Under the lid of a pool robot we need a part that closes the filter basket and, with the lid's hollow spine, makes a duct from the pump to the rear outlet.

Datum: centre of the basket's rim, at its top; y forward, z up, in mm.
- Basket rim: 202 × 90, with a small moulding stub at y 39.
- Lid: four bosses for 3.5 screws at (±64, ±26), z 52. Its inside stands at about z 80 at y −46 and z 88 at y 69.
- Outlet: centre y −90, z 78, leaning back 27°, about 85 × 62. Its loose grille, 3 thick, must be held up against a seat 4.5 below the face.
- Pump riser: 62 wide outside, standing ahead of y 58.5. The liner swings onto it with the lid, about an axis at y −108, z 42.5.

Pressure in the duct reaches 8 kPa. Chlorinated water. 30,000 a year.

Two jobs meet in one moulding: a cover for the basket and three sides of a duct. PP stands chlorine and moulds well in this open shape.

A plate 210 × 101 mm lies 0.3 mm above the basket's rim, so the lid always shuts. A dimple clears the stub. Two rails 64.6 mm apart rise to the lid's inside, which serves as the duct's roof. The floor stays flat over the basket and only then ramps up to the outlet, so the duct keeps its full height for most of its length.

At 8 kPa the 2.7 mm floor, spanning 65 mm, sees about 3.5 MPa (0.008 × 65² / 8 over 2.7² / 6).

The front wall is notched to close round the riser with 0.5 mm at each side. A 45° chamfer leads the notch on as the lid swings down. The rails' rear ends are cut to press the grille onto its seat. Four hollow towers reach up to the lid's bosses.

The model, in CadQuery:

```python
"""Lid liner. It shuts the basket, and its rails and ramp make the rear duct with the lid's spine. The duct's front wall closes round the riser.
The brief's datum, the centre of the basket's rim at its top, lies at (0, -54, 205) here."""

import math
import cadquery as cq

WALL, DRAFT, SHUT_OFF = 2.5, 0.6, 3
CLEAR = {4.2: 4.8, 3.5: 4.1, 2.9: 3.4}
SLOT_Y = -54
TOP_ROWS = [(-185, 254, 257, 259, 260, 26, 261, 262), (-150, 256, 261, 264, 268, 26, 272, 273), (-100, 257, 264, 269, 277, 28, 286, 287.5),
            (-40, 256, 266, 273, 282, 30, 291, 293), (15, 255, 267, 275, 284, 33, 294, 296), (55, 252, 265, 275, 283.5, 38, 292, 295),
            (82, 249, 266, 277, 282, 48, 288.5, 292), (102, 246, 267, 279, 282.5, 53, 286, 288), (120, 240, 259, 268, 269.5, 53, 271.5, 273),
            (135, 229, 245, 250, 250.5, 53, 251.5, 252), (150, 215, 229, 235, 235.5, 53, 236.5, 237), (165, 200, 208, 210, 210.5, 53, 211, 211.5)]
TOP_WALL = (0, -1.3, -2.7)
BEZEL_ROWS = [(241, -135, 0, 64.5, 45.5, 6), (255, -136, 1, 62, 41.5, 14), (266, -140, 11, 52, 37, 16), (276, -143, 21, 45, 32.5, 13), (283, -144, 27, 42.5, 31, 11)]  # z, y, tilt, half sizes, corner
GRILLE_DEPTH = 4.5
GRILLE_THICK = 3
GRILLE_EDGE = 3.4
RISER_X, RISER_Y, RISER_WALL, RISER_DRAFT = 28, 4.5, 3.3, 0.5
BASKET_TOP = 205
COLLAR = (202, 90)
LINER_SCREWS, LINER_PAD, DUCT_X = [(64, -28), (64, -80)], 257, 32.3
RAMP, DUCT_FRONT = [(-2, 208), (-106, 208), (-168, 232)], 15.5


def lean(height, draft=DRAFT):
    return abs(height) * math.tan(math.radians(draft))


def both(places):
    """Each place, and its twin on the left."""
    return [(s * x, y) for x, y in places for s in (1, -1)]


OUTLET = cq.Location((0, BEZEL_ROWS[-1][1], BEZEL_ROWS[-1][0]), (1, 0, 0), BEZEL_ROWS[-1][2])


def outline(points, z=0):
    """A closed wire round corners (x, y, radius)."""
    at, corners, edges = [cq.Vector(x, y, z) for x, y, _ in points], [], []
    for k, (_, _, r) in enumerate(points):
        a, b = (at[k - 1] - at[k]).normalized(), (at[(k + 1) % len(at)] - at[k]).normalized()
        if r > 0:
            half = a.getAngle(b) / 2
            reach = r / math.tan(half)
            corners.append((at[k] + a * reach, at[k] + (a + b).normalized() * (r / math.sin(half) - r), at[k] + b * reach))
        else:
            corners.append((at[k],))
    for corner, after in zip(corners, corners[1:] + corners[:1]):
        if len(corner) > 1:
            edges.append(cq.Edge.makeThreePointArc(*corner))
        if (corner[-1] - after[0]).Length > 1e-6:
            edges.append(cq.Edge.makeLine(corner[-1], after[0]))
    return cq.Wire.assembleEdges(edges)


def inset(points, by):
    """The same corners, moved inward."""
    out = []
    for a, p, b in zip(points[-1:] + points[:-1], points, points[1:] + points[:1]):
        u = cq.Vector(p[0] - a[0], p[1] - a[1], 0).normalized()
        v = cq.Vector(b[0] - p[0], b[1] - p[1], 0).normalized()
        way = (u + v) * (by / (1 + u.dot(v)))
        out.append((p[0] - way.y, p[1] + way.x, max(p[2] - by, 0.2) if p[2] else 0))
    return out


def frame(x0, x1, y0, y1):
    return [(x0, y0, 0), (x1, y0, 0), (x1, y1, 0), (x0, y1, 0)]


def pad(points, z0, z1, draft=DRAFT):
    """An outline extruded from z0 to z1, leaning in by the draft on its way."""
    top = inset(points, lean(z1 - z0, draft))
    return cq.Workplane(obj=cq.Solid.makeLoft([outline(points, z0), outline(top, z1)], True))


def posts(places, d, z0, z1, draft=DRAFT):
    """Round bosses or holes of diameter d at z0, which narrow by the draft toward z1."""
    cone = cq.Solid.makeCone(d / 2, d / 2 - lean(z1 - z0, draft), z1 - z0)
    return cq.Workplane(origin=(0, 0, z0)).pushPoints(places).eachpoint(lambda loc: cone.moved(loc))


def top_body(walls=0.0):
    """All that lies under the top's surface, so many walls below the outside."""
    sections, steps = [], [0, 40, 74, 100, 116]
    for y, edge, wing, foot, flank, half, crease, crown in TOP_ROWS:
        right, left = ([cq.Vector(s * x, y, z) for x, z in ((150, edge), (110, wing), (76, foot), (half + 13, flank), (half, crease))] for s in (1, -1))
        low = [left[0], cq.Vector(-150, y, 150), cq.Vector(150, y, 150), right[0]]
        sections.append(cq.Wire.assembleEdges([
            cq.Edge.makeSpline(right, parameters=steps),
            cq.Edge.makeSpline([right[-1], cq.Vector(0, y, crown), left[-1]], parameters=[0, 1, 2]),
            cq.Edge.makeSpline(left[::-1], parameters=[steps[-1] - s for s in steps[::-1]]),
            *(cq.Edge.makeLine(a, b) for a, b in zip(low, low[1:])),
        ]))
    return cq.Workplane(obj=cq.Solid.makeLoft(sections).translate(cq.Vector(*TOP_WALL) * walls))


def cushion(a, b, r):
    """A rectangle of half sizes a and b with bowed sides and corners of radius r."""
    x, y = a - 0.04 * b, b - 0.07 * a
    bow_a, bow_b = 7 * (b - r), 5 * (a - r)
    return [(a, 0, bow_a), (x, y, r), (0, b, bow_b), (-x, y, r), (-a, 0, bow_a), (-x, -y, r), (0, -b, bow_b), (x, -y, r)]


def bezel_room(depth, seat):
    """The room in the collar round the top outlet, up to a seat so far below the outlet."""
    sections = []
    for z, y, tilt, *size in BEZEL_ROWS:
        place = cq.Location((0, y, z - (depth if z == BEZEL_ROWS[0][0] else 0)), (1, 0, 0), tilt)
        sections.append(outline(inset(cushion(*size), depth)).moved(place))
    above = cq.Workplane(origin=(0, 0, -seat)).box(200, 200, 50, centered=(True, True, False)).val().moved(OUTLET)
    return cq.Workplane(obj=cq.Solid.makeLoft(sections)).cut(cq.Workplane(obj=above))


def ramp_below(drop=0.0):
    """All that lies below the ramp, lowered by drop."""
    line = [(RAMP[-1][0] - 20, RAMP[-1][1]), *RAMP[::-1], (60, RAMP[0][1])]
    profile = [*((y, z - drop) for y, z in line), (line[-1][0], -200), (line[0][0], -200)]
    return cq.Workplane("YZ").polyline(profile).close().extrude(260, both=True)


LINER_Z, DUCT_TOP = BASKET_TOP + 0.3, 292
BASKET_GATE = COLLAR[1] / 2 - 6  # inside the basket's rim; a dimple in the liner clears its stub


def duct_front():
    """The room ahead of the duct's front wall, which leans forward."""
    return pad(frame(-DUCT_X - 10, DUCT_X + 10, DUCT_FRONT, DUCT_FRONT + 20), LINER_Z, DUCT_TOP, SHUT_OFF)


def duct_room():
    """The water's way from the riser to the top outlet."""
    return (
        pad(frame(-DUCT_X, DUCT_X, RAMP[-1][0] + 3.4, DUCT_FRONT + 6), LINER_Z, DUCT_TOP, -DRAFT)
        .cut(ramp_below())
        .cut(duct_front().translate((0, -WALL, 0)))
    )


def liner_hollows():
    """What the core forms under the liner: the room under the ramp, the notch that fits round the riser, and the screws' towers."""
    x = RISER_X + RISER_WALL + 0.2
    return (
        pad(frame(-x, x, RISER_Y - 0.5, DUCT_FRONT + 8), LINER_Z, DUCT_TOP, RISER_DRAFT)
        .union(pad(frame(-x - 2, x + 2, RISER_Y, DUCT_FRONT + 8), LINER_Z, LINER_Z + WALL, 45))  # leads the riser in
        .cut(duct_room())
        .union(duct_front())
        .union(ramp_below(RAMP[0][1] - LINER_Z))
        .union(posts(both(LINER_SCREWS), 16, LINER_Z - 1, LINER_PAD - WALL, 4))
        .union(posts([(0, SLOT_Y + BASKET_GATE)], 7, LINER_Z, LINER_Z + 0.6, 30))
    )


# the notch that holds the grille against its seat
notch = pad(inset(cushion(*BEZEL_ROWS[-1][3:]), GRILLE_EDGE - 0.05), -GRILLE_DEPTH - GRILLE_THICK, 0, -30).val().moved(OUTLET)
duct = (
    pad(frame(-DUCT_X - 3.7, DUCT_X + 3.7, RAMP[-1][0], DUCT_FRONT + 6), LINER_Z, DUCT_TOP)
    .cut(duct_room())
    .intersect(top_body(1.1).union(bezel_room(WALL + 0.3, GRILLE_DEPTH + 0.5)))
    .cut(cq.Workplane(obj=notch))
)

back, front = SLOT_Y - COLLAR[1] / 2 - 4, RAMP[0][0]
screw_holes = (
    cq.Workplane(origin=(0, 0, LINER_PAD - 4))
    .pushPoints(both(LINER_SCREWS))
    .circle(CLEAR[3.5] / 2)
    .extrude(4)
)
liner = (
    cq.Workplane(origin=(0, (back + front) / 2, LINER_Z))
    .box(COLLAR[0] + 8, front - back, RAMP[0][1] - LINER_Z, centered=(True, True, False))
    .edges("|Z")
    .fillet(6)
    .union(duct)
    .union(posts(both(LINER_SCREWS), 20.4, LINER_Z, LINER_PAD, 4))
    .cut(screw_holes)
    .cut(liner_hollows())
)

result = liner
```
